A robot's swing motor drives a hollow reducer through one spur mesh. This part is the large wheel on the reducer's input. 100 a year.

- Datum: the reducer's input face, z = 0 upward.
- Centring spigot on that face: 100 mm across, 8 mm high. Cables pass up its hollow middle, which stays open.
- Six M6 threads on a 116 mm circle, 16 mm deep. One 8 mm dowel hole on the same circle, 30° from a thread.
- Pinion: module 2, 17 teeth, 20°, from z = 0 to 30, on a centre distance of 153 mm. Ratio 8 to 1.
- Peak torque 560 N m at the wheel, both ways, up to 420 rpm, in oil.
- At least 0.12 mm of backlash when finished.
- The housing's roof is at z = 36; screw heads must clear it.

The ratio and centre distance fix 136 teeth of module 2. At peak the teeth carry 560 / 0.136 = 4.1 kN, reversing, so I use 16MnCr5, hobbed and case-hardened. The face is 30 mm wide, like the pinion's.

The quench swells the wheel, which would eat the backlash. Each tooth is therefore cut 0.16 mm thin, which covers the growth and this wheel's half of the play.

A solid disc 30 mm thick would put 6 mm screw heads right against the roof. I turn the middle down to a 14 mm web, so the heads sit inside the rim. The recess is 230 mm across and leaves 18.5 mm of rim under the tooth roots.

The 100 mm bore centres the wheel on the spigot, and one reamed 8 mm hole takes the driving dowel. Even without friction under the screws, it sees 560 / 0.058 = 9.7 kN. Bore and dowel hole are ground after hardening, because the quench moves them.

CAD program (CadQuery, mm):

```python
"""Centre gear."""

import math
import cadquery as cq

CLEAR = {3: 3.4, 4: 4.5, 5: 5.5, 6: 6.6, 8: 9, 10: 11, 12: 13.5, 16: 17.5, 20: 22, 24: 28}
EDGE_BREAK = 0.5


def polar(r, angle):
    return r * math.cos(math.radians(angle)), r * math.sin(math.radians(angle))


BACKLASH, SWELLING = 0.03, 0.001


def thinning(module, teeth):
    """What comes off each tooth: its half of the backlash, and what the quench will add."""
    return round(module * (BACKLASH + SWELLING * teeth * math.tan(math.radians(20))), 2)


def toothed(module, teeth, width, backlash):
    """An involute spur gear's outline, 20 degrees, extruded over its width; one tooth points along x."""
    pitch = module * teeth / 2
    base, root, tip = pitch * math.cos(math.radians(20)), pitch - 1.25 * module, pitch + module
    middle = (root + tip) / 2

    def involute(r):
        a = math.acos(base / r)
        return math.tan(a) - a

    def half(r):
        return math.degrees((math.pi * module / 2 - backlash) / (2 * pitch) + involute(pitch) - involute(r))

    def point(r, side, k):
        return polar(r, 360 * k / teeth + side * half(r))

    outline = cq.Workplane("XY").moveTo(*point(root, -1, 0))
    for k in range(teeth):
        if k:
            outline = outline.lineTo(*point(root, -1, k))
        outline = (
            outline.threePointArc(point(middle, -1, k), point(tip, -1, k))
            .lineTo(*point(tip, 1, k))
            .threePointArc(point(middle, 1, k), point(root, 1, k))
        )
    return outline.close().extrude(width)


MODULE, TEETH, WIDTH = 2, 136, 30
TIP_RADIUS = MODULE * (TEETH + 2) / 2
CENTRE_BORE = 100
RECESS, WEB = 230, 14
BOLT_CIRCLE = 116
DOWEL, GEAR_DOWEL_ANGLE = (8, 20), 30  # the reducer's spigot centres the wheel, and one diamond dowel, 8 x 20, carries the drive, 30 degrees from a thread

# the turned blank, (radius, level), its square outer corners broken
CENTRE_GEAR_PROFILE = [
    (CENTRE_BORE / 2 + EDGE_BREAK, 0),
    (TIP_RADIUS - EDGE_BREAK, 0),
    (TIP_RADIUS, EDGE_BREAK),
    (TIP_RADIUS, WIDTH - EDGE_BREAK),
    (TIP_RADIUS - EDGE_BREAK, WIDTH),
    (RECESS / 2 + EDGE_BREAK, WIDTH),
    (RECESS / 2, WIDTH - EDGE_BREAK),
    (RECESS / 2, WEB),
    (CENTRE_BORE / 2 + EDGE_BREAK, WEB),
    (CENTRE_BORE / 2, WEB - EDGE_BREAK),
    (CENTRE_BORE / 2, EDGE_BREAK),
]
raw = cq.Workplane("XZ").polyline(CENTRE_GEAR_PROFILE).close().revolve(360, (0, 0, 0), (0, 1, 0))

web_face = cq.Workplane("XY", origin=(0, 0, WEB))

result = (
    raw.intersect(toothed(MODULE, TEETH, WIDTH, thinning(MODULE, TEETH)))
    # gear screws
    .copyWorkplane(web_face)
    .polarArray(BOLT_CIRCLE / 2, 0, 360, 6)
    .hole(CLEAR[6])
    # dowel
    .copyWorkplane(web_face)
    .pushPoints([polar(BOLT_CIRCLE / 2, GEAR_DOWEL_ANGLE)])
    .hole(DOWEL[0])
)
```
